The player's push on a guitar switch travels through this part to a plastic foot that moves the contact springs. All heights are from its pivot, a fixed 2 mm pin across a slot 5.9 mm wide. It goes in from below through a 5.3 mm throat at 1.2 mm, and must lean 20° each way until it meets the bushing's mouth, 3.26 mm from the axis at 3.7 mm height. The bushing ends at 5.6 mm. On top, a screwed tip with an M3.5 x 0.6 thread, tapped 10 mm deep with its first 1.3 mm bored out to 3.8 mm, seats at 8.9 mm and reaches 16 mm higher; it may take 50 N sideways at its end. The foot is moulded on, from 2.8 to 9.7 mm below the pivot, with a 4.1 mm hub, and takes 7 N sideways near its end. Sweat reaches the upper half. 200,000 are needed yearly.

Every section is round, so the lever is turned from free-cutting steel bar in one chucking, cross-drilled and nickel plated.

A shank 3.6 mm thick meets the mouth at exactly 20°. With 50 N at the tip's end it carries 222 MPa there; the thread's 2.76 mm root carries 50 × 16 × 32 / (π × 2.76³) = 388 MPa. The steel yields at about 440 MPa.

The 5.6 mm ball fits the slot with 0.15 mm each side and is too large for the throat, which centres it. Its 2.1 mm hole is countersunk to lead the pin in.

The tip seats on a 5 mm collar, small enough to pass the throat. The stud is 9 mm long, with 1 mm of run-out above the collar.

Below the ball, a 2 mm stem leaves about 1 mm of plastic round it. Its 2.6 mm head keeps the foot from pulling off.

The part in CadQuery (millimetres):

```python
"""Lever."""

import cadquery as cq

BALL_D, PIVOT_HOLE, PIVOT_SINK = 5.6, 2.1, 3.4  # countersunk to lead the pin in
SHANK_D, COLLAR_D, COLLAR_T, COLLAR_Z = 3.6, 5, 0.5, 8.9
STUD_D = 3.5
STUD_L = 9
LEAD_IN = 0.35
STEM_D, STEM_Z, STEM_L, ANCHOR_D, ANCHOR_L = 2, -2.8, 5.7, 2.6, 0.8  # the actuator is moulded round the stem and its head

top, bottom, under = COLLAR_Z + STUD_L, STEM_Z - STEM_L, COLLAR_Z - COLLAR_T
lever = (
    cq.Workplane("XZ")
    .polyline([
        (0, bottom), (ANCHOR_D / 2, bottom), (ANCHOR_D / 2, bottom + ANCHOR_L),
        (STEM_D / 2, bottom + ANCHOR_L), (STEM_D / 2, STEM_Z),
        (SHANK_D / 2, STEM_Z), (SHANK_D / 2, under),
        (COLLAR_D / 2, under), (COLLAR_D / 2, COLLAR_Z), (STUD_D / 2, COLLAR_Z),
        (STUD_D / 2, top - LEAD_IN), (STUD_D / 2 - LEAD_IN, top), (0, top),
    ])
    .close()
    .revolve(360, (0, 0, 0), (0, 1, 0))
    .union(cq.Workplane("XY").sphere(BALL_D / 2))
)

# pivot hole along X, with a 90 degree countersink at each end
sink_x = BALL_D / 2 - (PIVOT_SINK - PIVOT_HOLE) / 2
pivot = (
    cq.Workplane("XY")
    .polyline([
        (-BALL_D / 2, 0), (-BALL_D / 2, PIVOT_SINK / 2), (-sink_x, PIVOT_HOLE / 2),
        (sink_x, PIVOT_HOLE / 2), (BALL_D / 2, PIVOT_SINK / 2), (BALL_D / 2, 0),
    ])
    .close()
    .revolve(360, (0, 0, 0), (1, 0, 0))
)

result = lever.cut(pivot)
```
